- Carries a vacuum chuck at 1,500 rpm, with air through its centre. Datum: front bearing's shoulder and axis, positive rearward.
- Bearings: 40 mm bore, at 0 to 15 and 90 to 105 mm; M40 × 1.5 locknut behind.
- Pulley: 22 mm H7 bore, 121 to 147 mm, 6 × 6 × 20 key.
- Rear vacuum seal: 17 mm dry PTFE lip for unhardened shafts, at 148.5 to 155.5 mm; chamber ends at 157 mm.
- Front water seal: 45 mm dry PTFE lip, at −24 to −17 mm. Leakage must be thrown off before a stationary 51 mm collar at −9.3 mm.
- Chuck sleeve: H6 seats of 28 mm (−108 to −88) and 30 mm (−85 to −33), stop at −33; 4 mm drive pin at −38; 25.5 × 1.5 O-ring at −102.
- Clamping tip: M14, −105 to −87 mm.
- Loads: 3.6 N m; 300 N sideways at −166 mm.
- Quantity: 150 a year.

The front seal's dry lip needs a hard, smooth track, and water rules out plain steel. Stainless 420 allows both: it is turned, the 45 mm land alone is induction-hardened, and the seats are ground. Reliefs beside the bearing and sleeve seats give the wheel room to run out.

Bearing journals are k5. The shaft drops to 39.4 mm between them, so only short lengths need grinding. The sleeve's seats are g5, and it stops against the step at −33 mm.

The knock is small for this section. At the 27.4 mm relief, 109 mm from the load, 300 × 109 / 1,945 mm³ gives 17 MPa, even without help from the sleeve.

A 56 mm rib throws leakage off 0.7 mm ahead of the fixed collar. The 12 mm bore carries the air. The drive-pin hole is blind and stops about 1.8 mm short of it. Under the keyway only 1.5 mm remains, so the bore is made no larger.

The model, in OpenSCAD:

```openscad
// Shaft, along z from its front end (z = 0) rearward. The datum, the front bearing's shoulder, lies at z = 107; the X_... stations put it at 22.

$fn = 96;
TURNED_FN = 192;

LEAD_IN = 0.5;
EDGE = 0.3;
DRILL_POINT = 140;
DOWEL_PRESS_D = 3.97;
DOWEL_DRILL = 3.8;
REAMER_ROOM = 1;
THIN_GROOVE_W = 2;
THIN_GROOVE_DEPTH = 1.25;
BEARING_D = 40;
BEARING_W = 15;
BEARING_SPAN = 90;
X_FRONT_BEARING = 22;
X_REAR_BEARING = X_FRONT_BEARING + BEARING_SPAN;
X_NUT = X_REAR_BEARING + BEARING_W;
X_NOSE = -96;
SOCKET_L = 10;
X_RING = -18;
// two seats, H6 / g5
FRONT_PILOT_D = 28;
X_FRONT_PILOT_END = -66;
REAR_PILOT_D = 30;
X_REAR_PILOT = -32;
NOSE_PLAY = 0.015;
NOSE_LEAD_L = 3;  // length of the cone from the relief up to the 30 mm seat
X_DRIVE_PIN = -16;
DRIVE_PIN_SET = 5;
X_SHAFT = X_NOSE + SOCKET_L + 1;
X_SHAFT_RING = -80;
PILOT_RELIEF = 0.6;
SHAFT_BORE = 12;
TIP_THREAD = 14;
SOCKET_THREAD_L = 24;
// the seal's land, and the cone that leads its lip on
LAND_D = 45;
LAND_NOSE_D = 41.6;
LAND_NOSE_L = 5;
// a rib that throws leakage off ahead of the stationary collar
X_SLINGER = 10.5;
SLINGER_D = 56;
SLINGER_T = 1.5;
SHOULDER_D = 46.4;
JOURNAL_D = 40.01;  // k5
WAIST_D = 39.4;
UNDERCUT = 2;
RELIEF_D = 37.6;
RELIEF_L = 3;
X_THREAD_END = 139;
STEP_D = 28;
X_PULLEY = 143;
SEAT_D = 22;
X_SEAT_END = 168;
TAIL_D = 17;
X_TAIL_END = 177;
// leads the tail into its seal
TAIL_NOSE_D = 14.9;
TAIL_NOSE_L = 3;
KEYWAY_W = 5.97;
KEYWAY_L = 20.2;
KEY_DEPTH = 3.5;
X_KEY = 155;
RING_L = 7;

// A corner of a turned outline, moved by size towards its neighbour; corners are [diameter, z].
function chamfer_end(corner, neighbour, size) =
    let (way = [(neighbour[0] - corner[0]) / 2, neighbour[1] - corner[1]])
    [corner[0] / 2, corner[1]] + size * way / norm(way);

// The closed outline of a turned piece as [radius, z], with its chamfers worked in.
function chamfered(ring) = [
    for (k = [0 : len(ring) - 1])
        let (p = ring[k], n = len(ring))
        each (len(p) > 2
            ? [chamfer_end(p, ring[(k + n - 1) % n], p[2]), chamfer_end(p, ring[(k + 1) % n], p[2])]
            : [[p[0] / 2, p[1]]])
];

function reversed(list) = [for (k = [len(list) - 1 : -1 : 0]) list[k]];

module half_section(outside, inside) {
    polygon(chamfered(concat(outside, reversed(inside))));
}

module ring_section(bore, outside, start, length) {
    translate([bore / 2, start])
        square([(outside - bore) / 2, length]);
}

// A blind hole down from z = 0, with the drill's point.
module drilled(d, depth) {
    rotate_extrude()
        polygon([[0, -depth - d / 2 / tan(DRILL_POINT / 2)], [d / 2, -depth], [d / 2, 0], [0, 0]]);
}

// A blind dowel hole down from z = 0, with room under the reamer.
module reamed(d, depth) {
    drilled(DOWEL_DRILL, depth + REAMER_ROOM);
    translate([0, 0, -depth])
        cylinder(d = d, h = depth);
}

// A place whose z points outward.
module radial(angle, radius, z) {
    rotate([0, 0, angle])
        translate([radius, 0, z])
            rotate([0, 90, 0])
                children();
}

module slot(length, width) {
    hull()
        for (side = [-1, 1])
            translate([0, side * (length - width) / 2])
                circle(d = width);
}

DRIVE_PIN_DEPTH = DRIVE_PIN_SET + 0.5;
X_NOSE_END = X_RING + RING_L;
SHAFT_L = X_TAIL_END - X_SHAFT;
PULLEY_SEAT_D = SEAT_D - 0.02;
FRONT_SPIGOT_D = FRONT_PILOT_D - NOSE_PLAY;
REAR_SPIGOT_D = REAR_PILOT_D - NOSE_PLAY;
SHAFT_RING_BORE = FRONT_PILOT_D - 2 * THIN_GROOVE_DEPTH;
X_FRONT_JOURNAL_END = X_FRONT_BEARING + BEARING_W;
X_THREAD = X_NUT - 1 + RELIEF_L + 1;

// [diameter, station, chamfer]
SHAFT_STATIONS = [
    // the chuck sleeve's two seats
    [FRONT_SPIGOT_D, X_SHAFT, LEAD_IN],
    [FRONT_SPIGOT_D, X_FRONT_PILOT_END],
    [FRONT_PILOT_D - PILOT_RELIEF, X_FRONT_PILOT_END + 1],
    [FRONT_PILOT_D - PILOT_RELIEF, X_REAR_PILOT - NOSE_LEAD_L],
    [REAR_SPIGOT_D, X_REAR_PILOT],
    [REAR_SPIGOT_D, X_NOSE_END - UNDERCUT],
    [REAR_PILOT_D - PILOT_RELIEF, X_NOSE_END - UNDERCUT + LEAD_IN],
    [REAR_PILOT_D - PILOT_RELIEF, X_NOSE_END],
    // seal land
    [LAND_NOSE_D, X_NOSE_END],
    [LAND_D, X_NOSE_END + LAND_NOSE_L],
    [LAND_D, X_SLINGER - UNDERCUT],
    [LAND_D - PILOT_RELIEF, X_SLINGER - UNDERCUT + LEAD_IN],
    [LAND_D - PILOT_RELIEF, X_SLINGER],
    [SLINGER_D, X_SLINGER, EDGE],
    [SLINGER_D, X_SLINGER + SLINGER_T, EDGE],
    [SHOULDER_D, X_SLINGER + SLINGER_T],
    [SHOULDER_D, X_FRONT_BEARING, LEAD_IN],
    [WAIST_D, X_FRONT_BEARING],
    [WAIST_D, X_FRONT_BEARING + UNDERCUT - LEAD_IN],
    [JOURNAL_D, X_FRONT_BEARING + UNDERCUT],
    [JOURNAL_D, X_FRONT_JOURNAL_END + 1],
    [WAIST_D, X_FRONT_JOURNAL_END + 2],
    [WAIST_D, X_REAR_BEARING - 2],
    [JOURNAL_D, X_REAR_BEARING - 1],
    [JOURNAL_D, X_NUT - 2],
    [RELIEF_D, X_NUT - 0.8],
    [RELIEF_D, X_THREAD - 1.2],
    // M40 x 1.5
    [BEARING_D, X_THREAD],
    [BEARING_D, X_THREAD_END, 1.2],
    [STEP_D, X_THREAD_END],
    [STEP_D, X_PULLEY, EDGE],
    [PULLEY_SEAT_D, X_PULLEY],
    [PULLEY_SEAT_D, X_SEAT_END, LEAD_IN],
    [TAIL_D, X_SEAT_END],
    [TAIL_D, X_TAIL_END - TAIL_NOSE_L],
    [TAIL_NOSE_D, X_TAIL_END]
];
SHAFT_OUTSIDE = [
    for (p = SHAFT_STATIONS)
        len(p) > 2 ? [p[0], p[1] - X_SHAFT, p[2]] : [p[0], p[1] - X_SHAFT]
];
// a 60 degree centre at each end
SHAFT_INSIDE = [
    [TIP_THREAD + 1.5, 0],
    [TIP_THREAD, 1.3],
    [TIP_THREAD, SOCKET_THREAD_L],
    [SHAFT_BORE, SOCKET_THREAD_L],
    [SHAFT_BORE, SHAFT_L - 1.3],
    [SHAFT_BORE + 1.5, SHAFT_L]
];

module shaft() {
    difference() {
        rotate_extrude($fn = TURNED_FN)
            half_section(SHAFT_OUTSIDE, SHAFT_INSIDE);

        rotate_extrude($fn = TURNED_FN)
            ring_section(SHAFT_RING_BORE, REAR_PILOT_D, X_SHAFT_RING - THIN_GROOVE_W / 2 - X_SHAFT, THIN_GROOVE_W);

        radial(0, REAR_PILOT_D / 2, X_DRIVE_PIN - X_SHAFT)
            reamed(DOWEL_PRESS_D, DRIVE_PIN_DEPTH);

        translate([SEAT_D / 2 - KEY_DEPTH, 0, X_KEY - X_SHAFT])
            rotate([90, 0, 90])
                linear_extrude(KEY_DEPTH)
                    slot(KEYWAY_L, KEYWAY_W);
    }
}

shaft();
```
